The drone's two front legs are hollow plastic, and each needs a soft end that grips paving and can't be pulled off; that makes 120,000 a year. With the leg's lower end as datum, the ground is 3.0 mm below. The leg's end is 12.6 mm wide and 5.7 mm thick, with an end wall 1.8 mm high. A 4.4 mm wide slot through this wall opens into a hollow 7.8 mm wide; both are 3.0 mm deep and open to one side until a cover is welded on. An antenna cable crosses the hollow, with its underside 3.7 mm above the datum. One foot carries up to 2.8 N when the aircraft rocks onto it.

Since the leg is open on one side until its cover goes on, the pad can be laid in sideways and trapped. No glue is needed, and TPU gives the grip.

The pad itself is 12.6 x 5.4 mm and 3 mm high, so it continues the leg's outline down to the ground. Its lower edge is chamfered, which leaves about 51 mm² of contact: 2.8 N gives only about 0.05 MPa.

A neck 4.1 mm wide and 1.9 mm high passes the 1.8 mm end wall. Above it a head 6.8 mm wide and 1.3 mm high bears on the wall from inside, with 1.2 mm on each side of the slot. The head ends at 3.2 mm, 0.5 mm under the antenna's cable. Neck and head are 2.9 mm thick in a 3.0 mm recess, so the cover closes over them freely. The mould parts through the middle of this thickness.

The part in build123d (millimetres):

```python
"""Foot pad. The origin is at the leg's hinge, so the leg's lower end lies at z = -47.9."""

import math
from build123d import *

ALONG = Plane.YZ  # sketches in (y, z), depths in x
THIN = 1.2
KNUCKLE = 3.5
LEG_FACE = 7.7
LEG_COVER_T = 1.5
LEG_END = -47.9
PAD_H = 3


def mirrored(half):
    """A whole outline from the corners of its right half."""
    return [*half, *[(-p[0], *p[1:]) for p in reversed(half)]]


def oblong(x0, x1, y0, y1, r=0):
    return [(x0, y0, r), (x1, y0, r), (x1, y1, r), (x0, y1, r)]


def outline(points, inset=0.0):
    """A face through corners (x, y) or (x, y, radius), with its sides moved in by inset."""
    if sum(a[0] * b[1] - a[1] * b[0] for a, b in zip(points, [*points[1:], points[0]])) < 0:
        points = points[::-1]
    spots, corners = [Vector(*p[:2]) for p in points], []
    for k, p in enumerate(points):
        a, b = (spots[k] - spots[k - 1]).normalized(), (spots[(k + 1) % len(spots)] - spots[k]).normalized()
        inward = Vector(-a.Y - b.Y, a.X + b.X) / (1 + a.dot(b))
        corner, turn = spots[k] + inward * inset, math.atan2(a.cross(b).Z, a.dot(b))
        if len(p) > 2 and p[2]:
            r = max(p[2] - inset * math.copysign(1, turn), 0.2)
            reach = r * math.tan(abs(turn) / 2)
            corners.append((corner - a * reach, corner + (inward - inward.normalized()) * math.copysign(r, turn), corner + b * reach))
        else:
            corners.append((corner,))
    edges = []
    for here, after in zip(corners, [*corners[1:], corners[0]]):
        if len(here) > 1:
            edges.append(Edge.make_three_point_arc(*here))
        edges.append(Edge.make_line(here[-1], after[0]))
    return Face(Wire(edges))


def tiers(points, levels, mode=Mode.ADD, plane=Plane.XY):
    """A feature through one outline at several (height, inset): draft and chamfers."""
    loft([plane.offset(z) * outline(points, inset) for z, inset in levels], ruled=True, mode=mode)


def prism(points, start, end, mode=Mode.ADD, plane=Plane.XY, inset=0.0):
    extrude(plane.offset(start) * outline(points, inset), end - start, dir=plane.z_dir, mode=mode)


with BuildPart() as foot:
    tiers(oblong(KNUCKLE, LEG_FACE + LEG_COVER_T - 0.3, -6.3, 6.3, 0.8), [(LEG_END, 0), (LEG_END - PAD_H + 0.5, 0.1), (LEG_END - PAD_H, 0.5)])
    prism(mirrored([(2.05, LEG_END), (2.05, LEG_END + 1.9), (3.4, LEG_END + 1.9), (3.4, LEG_END + 3.2)]), KNUCKLE + THIN + 0.05, LEG_FACE - 0.05, plane=ALONG)

result = foot.part
```
